- Sliding frame of one jaw in a case gripper.
- Datum: the jaw's outer top edge; x from its middle.
- Above, it hangs on four size 15 guide blocks, 34 mm wide, at x ±180, 26 and 84 inward from the edge. Each takes M4 screws at 26 × 26.
- A yoke that pulls the jaw stands on top, on four M6 screws from below, at x ±96 and ±124, 25 inward.
- Gripping plates lie against the outer face. Their M6 screws enter from outside at x ±60 and ±172, 22 and 58 below the edge.
- Rubber pads on those plates start 83 below the edge and reach 10 inward from the outer face. Only the pads may touch the case.
- Grip: 820 N at the full 5 bar, outward, on average 229 below the edge.
- 400 a year.

Blocks above and plates at the side ask for a right angle, and extruded angle already is one. I use 6063-T6, 110 × 80 × 8 mm, sawn to 420 and drilled, which needs no weld and no bend.

The 110 mm leg lies under the blocks and covers their inner screws at 97. The 80 mm leg hangs down, takes both rows of plate screws, and stops 3 mm above the pads. It is 8 mm thick where the pads are 10, so the case touches rubber first, by 2 mm.

Gripping tries to open the angle. The moment is about 820 × 0.225 = 185 N m, and through the first row of block screws that averages 43 MPa over the whole length. It is higher beside the blocks, but the alloy yields only at about five times that average.

The M6 threads are cut straight into the 8 mm leg, right through. At 420 mm the ends stand 13 mm past the outer blocks. Their sawn edges are broken by 0.4 mm.

The part in CadQuery (millimetres):

```python
"""Carriage, drawn upside down: the origin is the middle of its outer top edge, y runs inward and z runs down."""

import cadquery as cq

EDGE_BREAK = 0.4  # on the cut edges of pieces that are too large to tumble
CLEAR = {3: 3.4, 4: 4.5, 5: 5.5, 6: 6.6, 8: 9, 10: 11, 12: 13.5, 16: 17.5, 20: 22}


def grid(xs, ys):
    return [(x, y) for x in xs for y in ys]


def both(v):
    return -v, v


RAIL_X = 180
BLOCK_SCREW = 13
CARRIAGE = (420, 110, 80, 8)
CARRIAGE_Y = 265
BLOCK_Y = (181, 239)
STRIP_X = (-172, -60, 60, 172)
STRIP_SCREW_Z = (-22, -58)
CLAMP_CYL_X = 110
YOKE_Y = 230
YOKE_T = 20
YOKE_SCREW = 14

length, wide, high, t = CARRIAGE

guide_screws = grid(
    [x + s for x in both(RAIL_X) for s in both(BLOCK_SCREW)],
    [CARRIAGE_Y - y + s for y in BLOCK_Y for s in both(BLOCK_SCREW)],
)
yoke_screws = grid(
    [x + s for x in both(CLAMP_CYL_X) for s in both(YOKE_SCREW)],
    [CARRIAGE_Y - YOKE_Y - YOKE_T / 2],
)
plate_screws = grid(STRIP_X, [-z for z in STRIP_SCREW_Z])


def carriage_blank():
    return (
        cq.Workplane("YZ")
        .polyline([(0, 0), (wide, 0), (wide, t), (t, t), (t, high), (0, high)])
        .close()
        .extrude(length / 2, both=True)
    )


part = carriage_blank().faces("<X or >X").edges().chamfer(EDGE_BREAK)

# guide screw holes and yoke screw holes
inner_face = cq.Workplane("XY", origin=(0, 0, t))
part = part.copyWorkplane(inner_face).pushPoints(guide_screws).hole(CLEAR[4], t)
part = part.copyWorkplane(inner_face).pushPoints(yoke_screws).hole(CLEAR[6], t)

# plate screws, M6 threads through the upright wall
part = part.copyWorkplane(cq.Workplane("XZ")).pushPoints(plate_screws).hole(6, t)

result = part
```
